Both ends of a pool pump's motor barrel need a cover that keeps 2 m of water out, holds the motor and lets its 10 mm shaft through at 3,000 rpm, 40,000 a year. Along the shaft from the motor's middle, the motor ends at 62.5 mm with a 25 mm pilot 3 mm high, a 25 × 2 mm cushion ring squeezed to 1.6 mm, and two 4.2 mm holes 25 mm off the axis; the barrel ends at 66 mm with an 81 mm bore, opened to 84.8 mm for the last 3.2 mm for an 80 × 2.5 mm O-ring, and four M4 bolts on a 104 mm circle. Two 10 × 19 × 7 lip seals go in. The propeller turns from 96 mm on in a duct 65 mm across that starts at 95 mm; 20 m³/h flows in ahead of it, where no 12 mm finger may pass, and the motor's torque peaks at 0.5 N m.

One moulding can seal, centre and guard, which keeps seals and motor on a common axis. Glass-filled PP stays stiff and stands chlorine.

A spigot with six guide ribs enters the barrel. Its 80.8 mm land leaves the O-ring 2 mm of radial room, a squeeze of 20 %. A bore fits the motor's pilot, and two pegs enter its holes. At the peak each takes at most 0.5 N m / 50 mm = 10 N.

The nose holds both lip seals with 3 mm between them for grease, so the inner one runs clean if the outer one wears.

Eighteen fins run from the flange almost to the duct. At their outer edge they leave about 10 mm between them, too narrow for the finger. The gaps add up to roughly 41 cm², so the water passes at only 1.35 m/s. Everything draws along the shaft, so the mould needs no slides.

The model, in FreeCAD:

```python
"""Pod cap. It centres the motor by its pilot and holds it by two pegs, and carries two 10 x 19 x 7 lip seals with grease between them.
Its fins reach to the duct's mouth, 10 apart, and keep fingers from the propeller."""

import math
import FreeCAD as App
import Part
from FreeCAD import Vector

SIDES = (1, -1)
MOTOR_LENGTH = 125
SHAFT_D = 10
PILOT_D = 25
PEG_AT = 25
PEG_D = 4
MOTOR_END = MOTOR_LENGTH / 2
CUSHION = 1.6
POD_HALF = 66
POD_BOLT = 52
POD_CAP_THICK = 3.5
BELL_R = 43.5
BELL_BORE = 40.5
SEAL_X = 74.5
SEAL_D = 19
NOSE_X = 94
FINS = 18
DUCT_X = 95
DUCT_R = 32.8

ORIGIN = Vector(0, 0, 0)
AXIS_X = Vector(1, 0, 0)


def turned(profile):
    """A body of revolution from (radius, place along the axis) corners."""
    points = [Vector(h, 0, r) for r, h in profile]
    return Part.Face(Part.makePolygon(points + points[:1])).revolve(ORIGIN, AXIS_X, 360)


def across(profile, half):
    """A side profile of (x, z) corners, drawn out to both sides."""
    points = [Vector(x, -half, z) for x, z in profile]
    return Part.Face(Part.makePolygon(points + points[:1])).extrude(Vector(0, 2 * half, 0))


def flange_outline(r, bolt, x, inset=0):
    """A disc with four rounded bolt lugs, drawn at x and drawn in by inset."""
    lug, fillet = 5.5, 3
    v = lug + fillet
    u = math.sqrt((r + fillet) ** 2 - v ** 2)  # (u, v) is the fillet's centre, with u along the lug
    rim, half, bend = r - inset, lug - inset, fillet + inset
    s = rim / (r + fillet)
    mu, mv = -u / (r + fillet), 1 + v / (r + fillet)
    m = bend / math.hypot(mu, mv)
    edges = []
    for k in range(4):
        a = math.radians(45 + 90 * k)

        def at(p, q):
            return Vector(x, p * math.cos(a) - q * math.sin(a), p * math.sin(a) + q * math.cos(a))

        edges += [
            Part.Arc(at(u * s, -v * s), at(u + m * mu, -v + m * mv), at(u, -half)).toShape(),
            Part.LineSegment(at(u, -half), at(bolt, -half)).toShape(),
            Part.Arc(at(bolt, -half), at(bolt + half, 0), at(bolt, half)).toShape(),
            Part.LineSegment(at(bolt, half), at(u, half)).toShape(),
            Part.Arc(at(u, half), at(u + m * mu, v - m * mv), at(u * s, v * s)).toShape(),
            Part.Arc(at(u * s, v * s), at(rim * math.sqrt(0.5), rim * math.sqrt(0.5)), at(v * s, u * s)).toShape(),
        ]
    return Part.Wire(edges)


face, boss, seat, pilot = POD_HALF + POD_CAP_THICK, MOTOR_END + CUSHION, SEAL_D / 2, PILOT_D / 2 + 0.05

# the flange has 1 degree of draft, and its holes widen outwards
draft = POD_CAP_THICK * math.tan(math.radians(1))
flange = Part.makeLoft([flange_outline(BELL_R + 2, POD_BOLT, POD_HALF), flange_outline(BELL_R + 2, POD_BOLT, face, draft)], True, True)
holes = [Part.makeCone(BELL_BORE - 1.5, BELL_BORE - 1.5 + draft, POD_CAP_THICK, Vector(POD_HALF, 0, 0), AXIS_X)]
for k in range(4):
    a = math.radians(45 + 90 * k)
    place = Vector(POD_HALF, POD_BOLT * math.cos(a), POD_BOLT * math.sin(a))
    holes.append(Part.makeCone(2.25, 2.25 + draft, POD_CAP_THICK, place, AXIS_X))
for hole in holes:
    flange = flange.cut(hole)

body = turned([(BELL_BORE - 0.1, POD_HALF + 1), (BELL_BORE - 0.1, POD_HALF - 2.95), (BELL_BORE - 0.55, POD_HALF - 3.15), (BELL_BORE - 0.6, POD_HALF - 5.5), (BELL_BORE - 1.1, POD_HALF - 6.5), (BELL_BORE - 2.5, POD_HALF - 6.5),
               (BELL_BORE - 2.7, face - 2.5), (pilot + 2.8, SEAL_X - 1.2), (pilot + 2.7, boss), (pilot + 0.3, boss), (pilot, boss + 0.3), (pilot - 0.08, SEAL_X - 2.5), (SHAFT_D / 2 + 1, SEAL_X - 2.5), (SHAFT_D / 2 + 1, SEAL_X),
               (seat - 0.18, SEAL_X), (seat, NOSE_X - 0.6), (seat + 0.5, NOSE_X), (seat + 2.5, NOSE_X), (seat + 3, NOSE_X - 1), (seat + 3.2, SEAL_X + 2.4), (BELL_BORE - 0.5, face - 0.01), (BELL_BORE - 0.1, face - 1)])

rib = across([(POD_HALF - 2, BELL_BORE - 1.5), (POD_HALF - 2, BELL_BORE - 0.12), (POD_HALF - 5.3, BELL_BORE - 0.12), (POD_HALF - 6.2, BELL_BORE - 1.5)], 0.6)
ribs = [rib.rotated(ORIGIN, AXIS_X, 60 * k) for k in range(6)]  # ribs guide it in the bore, with 0.1 of play a side

peg = turned([(0, MOTOR_END - 4), (PEG_D / 2 - 0.6, MOTOR_END - 4), (PEG_D / 2 - 0.03, MOTOR_END - 3), (PEG_D / 2 + 0.12, face + 2.5), (0, face + 2.5)])
pegs = [peg.translated(Vector(0, s * PEG_AT, 0)) for s in SIDES]

fin = across([(face + 1, DUCT_R - 0.4), (NOSE_X, DUCT_R - 0.8), (NOSE_X, DUCT_R - 6), (SEAL_X, 19)], 2)
fin = fin.common(across([(face, -0.9), (DUCT_X, -0.65), (DUCT_X, 0.65), (face, 0.9)], 40).rotated(ORIGIN, AXIS_X, 90))
fins = [fin.rotated(ORIGIN, AXIS_X, 360 / FINS * k) for k in range(FINS)]

cap = body.fuse(flange).multiFuse(ribs + pegs + fins).removeSplitter()

result = cap
Part.show(result)
```
